Design the outer shell of a benchtop centrifuge. It lowers over the wired chassis and encloses 230 V parts. Datum: rotor axis, x right, y back, z from the bench, in mm.

- Chassis: floor 404.6 across, with a round-cornered tongue at the front to y −218.8, z 16; rear upright 160 wide, to y 210.5; M4 at 20° and 160°, z 32.
- Hinge: M5 at (±68, 199), into steel at z 162.
- Lock: steel top at z 158, 92 wide, to y −215.5, front corners cut 5 × 45°; M3 at (±22, −210.5); striker slot 27 × 6.4 at y −209.3.
- Lid rim: seat z 165, skirt 334.8 across, six 2.9 screws on radius 181 from 0°.
- Mains inlet: face 51.5 × 31.5, z 40, to y 213.
- Front panel, centred on z 75: film 73 × 58.5, 0.65 high at its keys; filter 55 × 20 × 0.5 at (0, 14); displays 15 × 14 at (±17, 14); lamps 3 across at (5.5, 9/19); keys at (±23.5, −3), (±11, −3), (±17, −17.5); board M2.5 at (±32.5, ±25).

2,000 a year.

The shell surrounds mains parts, so I mould it in PC-ABS of grade V0, which puts itself out. Hinge and lock screw through plain holes into steel, so the plastic is only clamped there, and a 3 mm wall is enough.

It is a drum of 412 mm with a pod at the front for lock and panel, and one at the back for the upright. The sides lean in by 0.6° to leave the mould, which makes the drum 409 mm across at the top. Inside, 0.7 mm is left round the chassis floor. The mouth is 336 mm across, just over the rim's skirt.

The notch for the mains inlet is open at the bottom, so the shell can be lowered over the fitted inlet.

The panel lies in a recess 0.7 mm deep, so the film's keys stay just below the surface. A further 0.5 mm pocket takes the filter. The board's screws are countersunk in the recess, and the film hides them. Each key has a 10.5 mm hole. The panel's openings face forward, so the mould needs a slide there. The two M4 holes in the sides also lie across the mould's draw, and are drilled after moulding.

The part in FreeCAD (millimetres):

```python
"""Housing."""

import FreeCAD as App
import Part
from FreeCAD import Vector
from math import cos, radians, sin, tan

DRAFT = 0.6
SIDES = (-1, 1)
CLEAR = {2.5: 2.9, 3: 3.4, 4: 4.5, 5: 5.5}
SUNK = 2.24  # the head of an ISO 10642 screw, in diameters


def polar(r, angle):
    return r * cos(radians(angle)), r * sin(radians(angle))


def pair(x, y):
    return [(-x, y), (x, y)]


def corners(x, y):
    return [(i * x, j * y) for i in SIDES for j in SIDES]


DRUM_R, WALL, EDGE_R = 206, 3, 3
SKIRT_Z, DECK_Z, MOUTH_R = 15, 165, 168
POD_Y, POD_Z, POD_HALF, POD_ROOT, POD_R = -222.5, 161, 58.5, (83, -178), 30
SHOULDER, SHOULDER_TURN = (40, -221), 40  # where the bevels on the pod's upper corners begin, and their way in plan
REAR_Y, REAR_HALF = 215.5, 88
NOTCH_W, NOTCH_Z = 64, 58  # for the mains inlet
TAB_ANGLES, TAB_Z = (20, 160), 32
PANEL_Z, RECESS = 75, 0.7
PANEL_Y = POD_Y + (PANEL_Z - SKIRT_Z) * tan(radians(DRAFT)) + RECESS
FILM = (73, 58.5)
KEYS = [(-23.5, -3, 10), (-11, -3, 10), (11, -3, 10), (23.5, -3, 10), (-17, -17.5, 12), (17, -17.5, 12)]
DIGITS, DISPLAY, WINDOW_R = pair(17, 14), (15, 14, 7.2), 1.1
LAMPS, LAMP_D = [(5.5, 19), (5.5, 9)], 3
FILTER, FILTER_T = (55, 20), 0.5
PANEL_HOLES = corners(32.5, 25)
RIM_SCREWS = [polar(181, a) for a in range(0, 360, 60)]
HINGE_SCREWS = pair(68, 199)
SLOT, SLOT_Y, LOCK_SCREWS = (27, 6.4), -209.3, pair(22, -210.5)


def rectangle(w, h, at=(0, 0)):
    x, y = at
    return [(x - w / 2, y - h / 2), (x + w / 2, y - h / 2), (x + w / 2, y + h / 2), (x - w / 2, y + h / 2)]


def outline(points, radii, inset=0, z=0):
    """A convex polygon with rounded corners, then drawn in by the inset."""
    arcs = []
    for i, (point, r) in enumerate(zip(points, radii)):
        p = Vector(*point, z)
        a = (Vector(*points[i - 1], z) - p).normalize()
        b = (Vector(*points[(i + 1) % len(points)], z) - p).normalize()
        half = a.getAngle(b) / 2
        inward = (a + b).normalize()
        centre = p + inward * (r / sin(half))
        scale = (r - inset) / r
        start = centre + (p + a * (r / tan(half)) - centre) * scale
        end = centre + (p + b * (r / tan(half)) - centre) * scale
        arcs.append((start, centre - inward * (r - inset), end))
    edges = []
    for i, (start, middle, end) in enumerate(arcs):
        edges.append(Part.Arc(start, middle, end).toShape())
        edges.append(Part.LineSegment(end, arcs[(i + 1) % len(arcs)][0]).toShape())
    return Part.Wire(edges)


def drafted(points, radii, inset, z0, z1, draft=DRAFT):
    """The outline, lying at z0, drawn up to z1 with draft."""
    far = inset + (z1 - z0) * tan(radians(draft))
    return Part.makeLoft([outline(points, radii, inset, z0), outline(points, radii, far, z1)], True, True)


def rounded_plate(w, h, r, at, z, height):
    return Part.Face(outline(rectangle(w, h, at), [r] * 4, z=z)).extrude(Vector(0, 0, height))


def fillet_at(body, z, r):
    """Rounds the edges that lie at z."""
    return body.makeFillet(r, [e for e in body.Edges if abs(e.CenterOfMass.z - z) < 0.01])


def holes(places, d, z, depth=400):
    """Holes from a level, upwards."""
    return [Part.makeCylinder(d / 2, depth, Vector(x, y, z)) for x, y in places]


def countersinks(places, d, depth):
    """For screws of size d, downwards from z = 0."""
    down = Vector(0, 0, -1)
    head_r = SUNK * d / 2
    tools = []
    for x, y in places:
        tools.append(Part.makeCylinder(CLEAR[d] / 2, depth, Vector(x, y, 0), down))
        tools.append(Part.makeCone(head_r, 0, head_r, Vector(x, y, 0), down))
    return tools


def housing_parts(inset):
    """Drum, front pod and rear pod."""
    height = DECK_Z - inset - SKIRT_Z
    drum = Part.makeCone(DRUM_R - inset, DRUM_R - inset - height * tan(radians(DRAFT)), height, Vector(0, 0, SKIRT_Z))

    pod_points = [(-POD_ROOT[0], POD_ROOT[1]), (-POD_HALF, POD_Y), (POD_HALF, POD_Y), POD_ROOT, (40, -150), (-40, -150)]
    root_r = 10 + inset
    pod = drafted(pod_points, [root_r, POD_R, POD_R, root_r, root_r, root_r], inset, SKIRT_Z, POD_Z - inset)

    rear = drafted(rectangle(2 * REAR_HALF, 50, (0, REAR_Y - 25)), [8] * 4, inset, SKIRT_Z, DECK_Z - inset)

    tops, radii = (DECK_Z, POD_Z, DECK_Z), (EDGE_R, EDGE_R + 1, EDGE_R)
    return [fillet_at(body, top - inset, max(r - inset, 1)) for body, top, r in zip((drum, pod, rear), tops, radii)]


def shouldered(pod, inset):
    """The pod with its upper corners bevelled and blended."""
    for s in SIDES:
        x, y = polar(1, SHOULDER_TURN - 90)
        normal = Vector(s * x, y, 1).normalize()
        origin = Vector(s * SHOULDER[0], SHOULDER[1], POD_Z) - normal * inset
        above = Part.makeBox(200, 200, 100, Vector(-100, -100, 0))
        place = App.Placement(origin, App.Rotation(Vector(0, 0, 1), normal))
        pod = pod.cut(above.transformed(place.toMatrix())).Solids[0]
        if not inset:
            bevel = [f for f in pod.Faces if isinstance(f.Surface, Part.Plane) and abs(f.Surface.Axis.dot(normal)) > 0.99999][0]
            pod = pod.makeFillet(EDGE_R, bevel.Edges)
    return pod


def housing_body(inset):
    drum, pod, rear = housing_parts(inset)
    bodies = [drum, shouldered(pod, inset), rear]
    if not inset:
        bodies = [fillet_at(body, SKIRT_Z, WALL - 1) for body in bodies]
    return bodies[0].multiFuse(bodies[1:]).removeSplitter()


def inlet_notch():
    y = REAR_Y + 5
    points = [(-NOTCH_W / 2 - 2, 0), (NOTCH_W / 2 + 2, 0), (NOTCH_W / 2, NOTCH_Z), (-NOTCH_W / 2, NOTCH_Z)]
    profile = Part.makePolygon([Vector(x, y, z) for x, z in points + points[:1]])
    return Part.Face(profile).extrude(Vector(0, -12, 0))


# x to the right, y up the panel, z out of it
PANEL = App.Placement(Vector(0, PANEL_Y, PANEL_Z), App.Rotation(Vector(1, 0, 0), 90 - DRAFT))


def on_panel(tools):
    return [tool.transformed(PANEL.toMatrix()) for tool in tools]


def make_housing():
    body = housing_body(0).cut(housing_body(WALL))
    body = body.cut(inlet_notch())

    deck = POD_Z - WALL - 1
    body = body.cut(holes([(0, 0)], 2 * MOUTH_R, deck))
    body = body.cut(holes(RIM_SCREWS + LOCK_SCREWS, CLEAR[3], deck) + holes(HINGE_SCREWS, CLEAR[5], deck))
    body = body.cut(rounded_plate(SLOT[0] + 1, SLOT[1] + 1, 1, (0, SLOT_Y), deck, WALL + 2))

    film = drafted(rectangle(FILM[0] + 1, FILM[1] + 1), [1.5] * 4, 0, 0, 2 * RECESS, -65)
    body = body.cut(on_panel([film]))
    light_filter = rounded_plate(FILTER[0] + 0.6, FILTER[1] + 0.6, 1.5, (0, DIGITS[0][1]), 0, -FILTER_T)
    body = body.cut(on_panel([light_filter]))
    keys = holes([k[:2] for k in KEYS], 2 * 5.25, -WALL, WALL)
    body = body.cut(on_panel(windows(0.6) + keys))
    body = body.cut(on_panel(countersinks(PANEL_HOLES, 2.5, WALL)))  # under the film

    tabs = [Part.makeCylinder(CLEAR[4] / 2, 400, Vector(0, 0, TAB_Z), Vector(*polar(1, angle), 0)) for angle in TAB_ANGLES]
    return body.cut(tabs).removeSplitter()


def windows(margin=0):
    digits = [rounded_plate(DISPLAY[0] + 2 * margin, DISPLAY[1] + 2 * margin, WINDOW_R, at, 0, -WALL) for at in DIGITS]
    return digits + holes(LAMPS, LAMP_D + 2.5 * margin, -WALL, WALL)


result = make_housing()
Part.show(result)
```
